Design the cover over the two wheels on one side of an indoor robot; we need 200 a year. Take y forward from midway between the wheels, z up from the ground and x outward from the robot's middle. The wheels are 83 mm across, at y ±90, z 41.5, and end at x 139.5. The body wall's face is at x 93.5, with slots 17.4 mm long and 3.4 mm high at y ±70, z 90.75. Two M2.5 spacers end at x 141.5, y ±48.5, z 62.5. A bright 2 mm strip goes between spacers and cover, is also held at y ±110, z 41.5, and should show from outside. Antennas pass above z 95, and x 165 is the limit. A 60 N push beside a wheel mustn't make anything touch it.

Two spacers alone would let the cover rock when pushed near a wheel, so it is a channel that can lean on the wall. The top flange and the lower lip end 0.2 mm off the wall: free at rest, bearing under a push. Two tongues on the flange enter the wall's slots, with 0.7 mm of play at each end and 0.45 mm above and below, and guide the cover into place; the screws, with 0.2 mm all round, locate it. The strip ends 2.0 mm from the wheels, and how much of that 60 N uses up is to be tested.

It is 2.5 mm 6061-T4, laser-cut and bent, in the softer temper because of the bends. The lip fits between the wheels, 92 mm long in the 97 mm gap, and is bent first; the long top bend follows with the lip in the punch's throat. A 26 x 54 mm hole in the lip lets dirt fall through.

The skin runs to y ±130 and is cut away at its upper corners. Slots and small windows show the strip behind. The outer face is at x 146.

The model, in CadQuery:

```python
"""Wheel guard. Drawn on the robot's left, where outward is -x; y and z are the brief's. A channel on two spacers: its tongues enter the wall, and flange and lip prop the skirt against it."""

import math

import cadquery as cq

SIDES = (-1, 1)
CLEAR = {2: 2.4, 2.2: 2.5, 2.5: 2.9, 3: 3.4, 4: 4.5}
ENGRAVED = 0.3  # width and depth of a seam that the laser marks
BODY_W = 187
WALL_T = 2.5
OUTER = BODY_W / 2
INNER = OUTER - WALL_T
GUARD_T, GUARD_X, GUARD_TOP, GUARD_HALF, GUARD_FLANGE = 2.5, 146, 92, 130, 99
GUARD_LIP, GUARD_LIP_Z, GUARD_TONGUE = 46, 35.5, (62, 78)
GUARD_PLAY, GUARD_LIP_END = 0.2, 41  # flange and lip stand this far off the wall, and bear on it under a push; the lip's half width there
GUARD_WINDOW_Y, GUARD_WINDOW_PITCH, GUARD_WINDOW_Z, GUARD_SLOT_Y = 20, 10.5, 48.5, 42
GUARD_BOLT, TRIM_BOLT = (48.5, 62.5), (110, 41.5)


def outline(*corners):
    """A flat sketch through corners (u, v), or (u, v, radius) for a rounded one."""
    wire = cq.Wire.makePolygon([cq.Vector(c[0], c[1], 0) for c in corners], close=True)
    for u, v, radius in (c for c in corners if len(c) == 3):
        corner = min(wire.Vertices(), key=lambda p: (p.Center() - cq.Vector(u, v, 0)).Length)
        wire = wire.fillet2D(radius, [corner])
    return cq.Sketch().face(wire)


def mirrored(*half):
    """The corners of an outline that is symmetric about u = 0, from those of one half."""
    return [*half, *((-c[0], *c[1:]) for c in reversed(half))]


def bend(x, z, half, t, up):
    """A quarter bend along y in sheet t thick, of inside radius t: from the skirt at -x it turns up (1) or down (-1)."""
    c = math.sqrt(0.5)
    return (
        cq.Workplane("XZ", origin=(x, half, z))
        .moveTo(-t, 0)
        .lineTo(-2 * t, 0)
        .threePointArc((-2 * t * c, up * 2 * t * c), (0, up * 2 * t))
        .lineTo(0, up * t)
        .threePointArc((-t * c, up * t * c), (-t, 0))
        .close()
        .extrude(2 * half)
    )


t, (g0, g1) = GUARD_T, GUARD_TONGUE
root, high, low, edge, tip = GUARD_X - 2 * t, GUARD_TOP - 2 * t, GUARD_LIP_Z + 2 * t, OUTER + GUARD_PLAY, INNER + 0.5
rear, front = ([(root, s * GUARD_FLANGE), (99, s * GUARD_FLANGE), (edge, s * (g1 + 8)), (edge, s * g1), (tip, s * (g1 - 0.6)), (tip, s * (g0 + 0.6)), (edge, s * g0)] for s in SIDES)

face = cq.Workplane("YZ", origin=(-GUARD_X, 0, 0))
skirt = face.placeSketch(
    outline(*mirrored((GUARD_FLANGE, high), (GUARD_HALF, 74, 4), (GUARD_HALF, 42.5, 4), (119, 27.5, 3), (72, 27.5, 2), (68, 31.5), (56, 31.5, 2),
                      (55, low + 1.5, 1), (GUARD_LIP, low + 1.5), (GUARD_LIP, low)))
).extrude(t)
slots = [
    outline(*[(s * y, z, 0.8) for y, z in ((102, 41), (102, 45), (65, 45), (59, 50), (GUARD_SLOT_Y, 50), (GUARD_SLOT_Y, 47), (57.5, 47), (63, 41))])
    for s in SIDES
]
windows = [
    outline(*[(s * (GUARD_WINDOW_Y + i * GUARD_WINDOW_PITCH + u), GUARD_WINDOW_Z + v) for u, v in ((-1.5, -1.5), (3.5, -1.5), (1.5, 1.5), (-3.5, 1.5))])
    for s in SIDES
    for i in (-1, 0, 1)
]
for opening in slots + windows:
    skirt = skirt.cut(face.placeSketch(opening).extrude(t))

flange = (
    cq.Workplane("XY", origin=(0, 0, GUARD_TOP - t))
    .polyline([(-x, y) for x, y in rear + front[::-1]])
    .close()
    .extrude(t)
)

lip = (
    cq.Workplane("XY", origin=(0, 0, GUARD_LIP_Z))
    .placeSketch(outline((-root, -GUARD_LIP), (-root + 6, -GUARD_LIP_END - 2), (-edge, -GUARD_LIP_END, 2), (-edge, GUARD_LIP_END, 2), (-root + 6, GUARD_LIP_END + 2), (-root, GUARD_LIP)))
    .extrude(t)
    .cut(  # dirt falls through
        cq.Workplane("XY", origin=(-114, 0, GUARD_LIP_Z))
        .rect(26, 54)
        .extrude(t)
        .edges("|Z")
        .fillet(6)
    )
)

screws = (
    cq.Workplane("YZ", origin=(-GUARD_X, 0, 0))
    .pushPoints([(s * y, z) for y, z in (GUARD_BOLT, TRIM_BOLT) for s in SIDES])
    .circle(CLEAR[2.5] / 2)
    .extrude(t)
)
seam = (
    cq.Workplane("YZ", origin=(-GUARD_X, 0, GUARD_WINDOW_Z))
    .rect(2 * GUARD_SLOT_Y, ENGRAVED)
    .extrude(ENGRAVED)
)

result = (
    skirt
    .union(bend(-root, high, GUARD_FLANGE, t, 1))
    .union(flange)
    .union(bend(-root, low, GUARD_LIP, t, -1))
    .union(lip)
    .cut(screws)
    .cut(seam)
)
```
